A crawler's small driven wheels keep its belly off ledges in sewers. They need a rubber tread. Datum: the rim's inner edge, z outward.

- Rim: plain steel cylinder, 50 mm diameter, z = 0 to 8.5.
- The belly hangs 26.5 mm below the axle, and the tread must reach clearly lower.
- Wheels of the same size may turn 63 mm ahead and behind, without touching.
- In the smallest pipe, 100 mm, the rim's outer edge runs 42 mm from the pipe's axis. Light rubbing of the rubber there is acceptable.
- Load: 61 N when the crawler rests on two of them; torque up to 5.8 N m.
- Wet concrete, grease, grit.
- 300 a year.

Two neighbours set the diameter. Wheels 63 mm apart must not touch, so I take 62 mm; the tread then stands 4.5 mm below the belly. That leaves about 6 mm of rubber on the rim.

NBR takes the grease. The plain rim offers nothing to hook on, so the tyre is bonded to it: 5.8 N m is 232 N at the rim, over 1,335 mm², or 0.17 MPa.

24 grooves across the tread, 2.5 mm wide and 1.8 mm deep, give edges that bite and let water out. They are open at both ends and the tread tapers slightly outward, so the tyre pulls straight out of a simple mould.

The outer shoulder falls to 55 mm diameter and is rounded, to follow a curved pipe wall. In a 100 mm pipe its corner still reaches √(42² + 27.5²) = 50.2 mm, so it rubs lightly, as allowed.

CAD program (build123d, mm):

```python
"""Small tyre. Here z runs outward from the middle of the crawler, so the rim's inner edge, the brief's datum, lies at z = 33.5."""

from build123d import *

MODULE, AXLE_TEETH, IDLER_TEETH = 1, 35, 28
AXLE_PITCH = MODULE * (AXLE_TEETH + IDLER_TEETH)
HUB_FROM = 33.5
SMALL_D = AXLE_PITCH - 1
SMALL_RIM = 50
SMALL_FACE = 42


def outline(*points, plane=Plane.XZ):
    """A face through points (u, v); a third number rounds that corner."""
    with BuildSketch(plane) as sketch:
        with BuildLine():
            Polyline(*[p[:2] for p in points], close=True)
        make_face()
        for u, v, radius in (p for p in points if len(p) > 2):
            fillet(sketch.sketch_local.vertices().sort_by_distance((u, v, 0))[0], radius)
    return sketch.sketch


r, inside = SMALL_D / 2, SMALL_RIM / 2 + 0.05
with BuildPart() as tyre:
    revolve(outline((inside, HUB_FROM), (r, HUB_FROM), (r - 0.3, HUB_FROM + 4, 6), (r - 3.5, SMALL_FACE), (inside, SMALL_FACE)), Axis.Z)
    with BuildSketch(Plane.XY.offset(HUB_FROM)):
        with PolarLocations(r, 24):
            Rectangle(3.6, 2.5)
    extrude(amount=SMALL_FACE - HUB_FROM, mode=Mode.SUBTRACT)

result = tyre.part
```
